- Joins the two rims of a pair of metal eyeglasses over the nose, and is the one place for ornament, which faces forward.
- Datum: the point midway between the two rim seats. Each seat's centre lies 9.9 mm to the side, at the same height and depth.
- Each seat is the outer face of a rim wire, 2.3 mm deep from front to back and curving at about 17 mm radius. Seen from the bridge, the direction square into that face points outward, 20° downward and 6° forward.
- Pulling the glasses on bends the bridge in plan with about 183 N·mm.
- The rims are steel. Worn in sweat and rain, it should look bright.
- 20,000 a year.

The bending moment sets the thinnest section. A round neck of 2.2 mm diameter has a section modulus of 1.05 mm³, so it sees 183/1.05 ≈ 175 MPa. Even annealed 304 stainless stands that, so brazing it to the rims does no harm.

Between the necks runs a bar 14 mm long, 2.3 mm high and 2 mm thick, arched at 65 mm radius. Its front carries a rib, 0.2 mm proud, between two rows of 18 beads.

Striking in dies suits 20,000 a year and forms the ornament in the same blow. The beads are 0.6 mm balls sunk so that only about 0.2 mm stands out, and the bar's edges are rounded 0.7 mm, so the piece leaves the die.

A collar swells to 2.6 mm near each end. The ends are then milled to the angle of the rim's face, so the whole end, about 4.9 mm², takes filler. Chrome plating gives the bright finish.

CAD program (CadQuery, mm):

```python
"""Bridge. An arched bar with a rib between two rows of beads, and a swell, a neck and a collar at each end."""

from math import degrees, sqrt
import cadquery as cq

LENS_CENTRE = (35.8, 0, -10.5)
TILT, WRAP = 7, 3  # pantoscopic tilt and face form
BASE_R = 150  # base curve of rims and lenses
RIM_POINTS = [(26.4, 9.5), (21.8, 18.4), (14, 22.5), (-12.5, 21.6), (-19, 18.6), (-26.8, 3.8),
              (-22.7, -11.4), (-14.2, -20.3), (-6.4, -23.5), (18.9, -16.7), (22.7, -11.6)]
BRIDGE_AT = 64.3
BAR_H, BAR_LENGTH, BAR_EDGE, ARCH_R = 2.3, 14, 0.7, 65
BAR_T = 2
RIB_R, RIB_RISE = 0.5, 0.2
BEADS, BEAD_PITCH, BEAD_ROWS, BEAD_R, BEAD_SUNK = 18, 0.7, 1.4, 0.3, 0.15
SWELL_AT, NECK_AT, COLLAR_AT, COLLAR_END = 5.6, 7.8, 8.6, 10.5
COLLAR_R, NECK_R = 1.3, 1.1


def rim_path():
    """The closed line of the rim's outer face, on the base curve."""
    points = [cq.Vector(x, BASE_R - sqrt(BASE_R**2 - x * x - z * z), z) for x, z in RIM_POINTS]

    def chain(heading):
        arcs = []
        for start, end in zip(points, points[1:] + points[:1]):
            arcs.append(cq.Edge.makeTangentArc(start, arcs[-1].tangentAt(1) if arcs else heading, end))
        return arcs

    upward = cq.Vector(1, 0, 0).cross(cq.Vector(0, BASE_R, 0) - points[0]).normalized()
    return cq.Wire.assembleEdges(chain(upward + chain(upward)[-1].tangentAt(1)))  # its two ends meet without a kink


def rim_section(distance):
    """The plane across the rim, that far along its path from the first of RIM_POINTS: x points into the lens, y to the face, z back along the wire."""
    path = rim_path()
    share = distance / path.Length()
    point, heading = path.positionAt(share), path.tangentAt(share)
    return cq.Plane(point, heading.cross(cq.Vector(0, BASE_R, 0) - point), -heading)


lens_place = (
    cq.Location(LENS_CENTRE)
    * cq.Location((0, 0, 0), (1, 0, 0), TILT)
    * cq.Location((0, 0, 0), (0, 0, 1), WRAP)
)
bridge_seat = lens_place * rim_section(BRIDGE_AT).location
_, seat_y, seat_z = bridge_seat.toTuple()[0]
bridge_place = cq.Location((0, seat_y, seat_z))
bridge_end = bridge_place.inverse * bridge_seat * cq.Location((0, 0, 0), (0, 1, 0), 90)

rise = ARCH_R - sqrt(ARCH_R**2 - (BAR_LENGTH / 2) ** 2)
arch = cq.Plane((0, 0, rise - ARCH_R), (0, 0, 1), (0, -1, 0))
step = degrees(BEAD_PITCH / ARCH_R)

# swell, neck and collar
collar = (
    cq.Workplane("XY")
    .moveTo(SWELL_AT, BAR_T / 3)
    .spline([(BAR_LENGTH / 2, COLLAR_R), (NECK_AT, NECK_R)], tangents=[(1, 0.5), (1, 0)], includeCurrent=True)
    .spline([(COLLAR_AT, COLLAR_R), (COLLAR_END, NECK_R)], tangents=[(1, 1), (1, -0.2)], includeCurrent=True)
    .lineTo(COLLAR_END, 0)
    .lineTo(SWELL_AT, 0)
    .close()
    .revolve(360, (0, 0, 0), (1, 0, 0))
)
# the whole end lies on the rim
beyond = cq.Workplane(cq.Plane(bridge_end)).rect(4 * COLLAR_R, 4 * COLLAR_R).extrude(COLLAR_END)
collar = collar.cut(beyond)

# half of the arched bar, with its rib
section = (
    cq.Sketch()
    .rect(BAR_T, BAR_H)
    .vertices()
    .fillet(BAR_EDGE)
    .reset()
    .push([(RIB_R - RIB_RISE - BAR_T / 2, 0)])
    .circle(RIB_R)
    .reset()
    .clean()
)
bar = (
    cq.Workplane("YZ", origin=(0, 0, rise))
    .placeSketch(section)
    .revolve(degrees(BAR_LENGTH / 2 / ARCH_R), (0, -ARCH_R, 0), (1, -ARCH_R, 0))
)

bridge = collar.union(bar).mirror("YZ", union=True)

for row in (-BEAD_ROWS / 2, BEAD_ROWS / 2):
    beads = (
        cq.Workplane(arch)
        .workplane(offset=BAR_T / 2 - BEAD_SUNK)
        .polarArray(ARCH_R + row, -step * (BEADS - 1) / 2, step, BEADS, fill=False)
        .sphere(BEAD_R, combine=False)
    )
    bridge = bridge.union(beads)

result = bridge
```
